An airspeed probe has to stand straight ahead of a UAV's swept leading edge. Design what holds it there.

- Probe: aluminium tube, 7 mm outside, 78 mm long; its axis is parallel to the flight direction, 5 mm inside the plane of the flat belly. The mouth must be at least 75 mm ahead of the leading edge.
- Hose: 4 mm outside, runs from the probe's rear end into the wing.
- Leading edge at the probe: 358 mm ahead of the wing's trailing edge, 11 mm inside the belly's plane, swept 22.5°. The belly curves up to it over the last 45 mm.
- The hose enters by a slot in the belly skin, 4.8 mm wide, from 338 mm ahead of the trailing edge out through the leading edge. Rain must not get in there.
- Painted plastic skin, 1 mm thick, which can't carry a point load.
- Handling knocks, sun and frost. 100 a year.

The seat on the wing is a doubly curved, swept surface, and 100 a year don't justify a mould, so I print the sleeve in resin and paint it.

Outside it is a slim spindle, 15.2 mm across at its thickest and 9.4 mm at the front. The wing's own shape, offset by 0.05 mm for glue, is cut out of it. What remains caps the leading edge and laps back over the belly to 334 mm, so it covers the hose slot and spreads a knock over the skin.

A 7.1 mm bore holds the last 24 mm of the probe. It ends in a shoulder at 364 mm, where a 4.2 mm hole goes on for the hose. The mouth then stands 84 mm ahead of the leading edge. The thinnest wall round the probe, at the front lip, is 1.15 mm.

The part in CadQuery (millimetres):

```python
"""Probe sleeve, where it sits on the wing: x along the span from the middle of the aircraft, y forward from the trailing edge, z out of the flat belly."""

import math
import cadquery as cq

TAIL = 2.1  # thickness of the trailing edge, with its bond line
CREST = 0.3  # place of the deepest point, as a share of the chord
REFLEX = 3  # the back runs out level with the belly, so that the wing trims without a tail
GLUE = 0.05  # bond line between sleeve and wing
JOINT_X = 409
AXIS_Z = -11  # the leading edge lies this far inside the belly's plane
ROOT_ROW = (30, 497, 0, -AXIS_Z, 70, 72)
JOINT_ROW = (JOINT_X, 340, 0, -AXIS_Z, 42, 46)
BELLY, BACK = 1, -1
PROBE_X, PROBE_Z, PROBE_Y, PROBE_D = 366, -5, 364, 7


def on_section(row, side, t):
    """A point (y, z) of the section, from the nose (t = 0) to the end of the curved part."""
    _, front, rear, nose, run, depth = row
    if side == BELLY:
        return front - run * t * t, -nose + nose * t * math.sqrt((2 - t * t) * (1 + (1 - t * t) ** 2))
    chord = front - rear
    if t < 0.4:
        turn = t / 0.4 * math.pi / 2
        return front - CREST * chord * (1 - math.cos(turn)), -nose - (depth - nose) * math.sin(turn)
    v = (t - 0.4) / 0.6
    return front - chord * (CREST + (1 - CREST) * v), -TAIL - (depth - TAIL) * (1 - REFLEX * v * v + (REFLEX - 1) * v**3)


def contour(row, side, wall, steps):
    """Belly or back of one row, from the nose to the trailing edge, lying a wall inside the surface."""
    points = []
    for k in range(steps + 1):
        (y, z), (y0, z0), (y1, z1) = (on_section(row, side, k / steps + e) for e in (0, -1e-4, 1e-4))
        inward = side * wall / math.hypot(y1 - y0, z1 - z0)
        points.append((y - (z1 - z0) * inward, z + (y1 - y0) * inward))
    if side == BELLY:
        points.append((row[2], -wall))
    return points


def contour_at(x, side, wall=0, steps=20):
    """The same between root and joint; the surface is ruled from row to row."""
    a, b = ROOT_ROW, JOINT_ROW
    f = (x - a[0]) / (b[0] - a[0])
    return [(p[0] + f * (q[0] - p[0]), p[1] + f * (q[1] - p[1])) for p, q in zip(contour(a, side, wall, steps), contour(b, side, wall, steps))]


def aerofoil(x, belly, back):
    """A whole section as one outline."""
    return (
        cq.Workplane("YZ", origin=(x, 0, 0))
        .spline(belly[:-1], parameters=list(range(len(belly) - 1)))
        .lineTo(*belly[-1])
        .lineTo(*back[-1])
        .spline(back[::-1], parameters=list(range(len(back))))
        .close()
        .val()
    )


def bore(d, start, end):
    """A cylinder along the probe's axis, from one y to another."""
    return cq.Workplane("XZ", origin=(PROBE_X, start, PROBE_Z)).circle(d / 2).extrude(start - end)


wing = cq.Solid.makeLoft(
    [aerofoil(x, contour_at(x, BELLY, -GLUE), contour_at(x, BACK, -GLUE)) for x in (PROBE_X - 12, PROBE_X + 12)],
    True,
)

sleeve = (
    cq.Workplane(cq.Plane(origin=(PROBE_X, 0, PROBE_Z), xDir=(0, 0, -1), normal=(1, 0, 0)))
    .polyline([(0, 334), (6.4, 334), (7.6, 346), (7.6, 360), (4.7, 388), (0, 388)])
    .close()
    .revolve(360, (0, 0), (0, 1))
    .cut(cq.Workplane(obj=wing))
    .cut(bore(PROBE_D + 0.1, PROBE_Y, 390))
    .cut(bore(4.2, 340, 390))
)

result = sleeve
```
